- Shows all round a robot's wrist that the arm is live, and keeps water out of the electronics behind.
- It fills a groove between two aluminium pieces, both 87 mm outside. They meet metal to metal further in and leave the groove 3.5 mm wide.
- Inside the groove: a cyan LED strip wound to 78.8 mm across.
- One side of the groove has a locating step, 79.8 mm across and 0.8 mm high.
- Hose jets and coolant reach it directly, 0 to 40 °C.
- It should sit flush with its neighbours, as hands guide the arm here.
- 300 a year.

One piece can be both window and seal if it is soft and lets light through. Tinted translucent silicone does both, where a hard plastic ring would need two separate seals.

The section is a plain rectangle, 80 mm inside and 86 mm outside. The bore drops over the 79.8 mm step, which centres the ring, and clears the LED strip. The outside is moulded 0.5 mm under the metal all round, so that it sits flush once squeezed. Silicone keeps its volume: a section 3 mm wide and 4.2 mm high, squeezed to 3.5 mm high, grows to 3.6 mm wide on average. About half of that extra 0.6 mm goes outward, and the middle of the bulge comes out some 0.45 mm, about level with the metal. Only the edges, which the metal grips, stay up to 0.5 mm under. Moulded at the metal's own 87 mm, the ring would stand some 0.5 mm proud.

Free height is 4.2 mm. When the two pieces meet, the ring is squeezed to 3.5 mm, or 17%, and seals on both faces. The metal contact sets that squeeze, so overtightening can't crush it.

It is pressed in a shut mould that parts at the upper face, which keeps the parting line off the middle of the visible surface.

CAD program (FreeCAD, mm):

```python
"""Light ring."""

import FreeCAD as App
import Part
from FreeCAD import Vector

BARREL_D = 87  # barrel and branch
LIGHT_BORE = 80
LIGHT_FREE = 4.2
LIGHT_SINK = 0.5  # the outside is moulded this far under the metal; the squeeze bulges it out about level

outside = Part.makeCylinder(BARREL_D / 2 - LIGHT_SINK, LIGHT_FREE)
bore = Part.makeCylinder(LIGHT_BORE / 2, LIGHT_FREE)
light = outside.cut(bore)

result = light
Part.show(result)
```
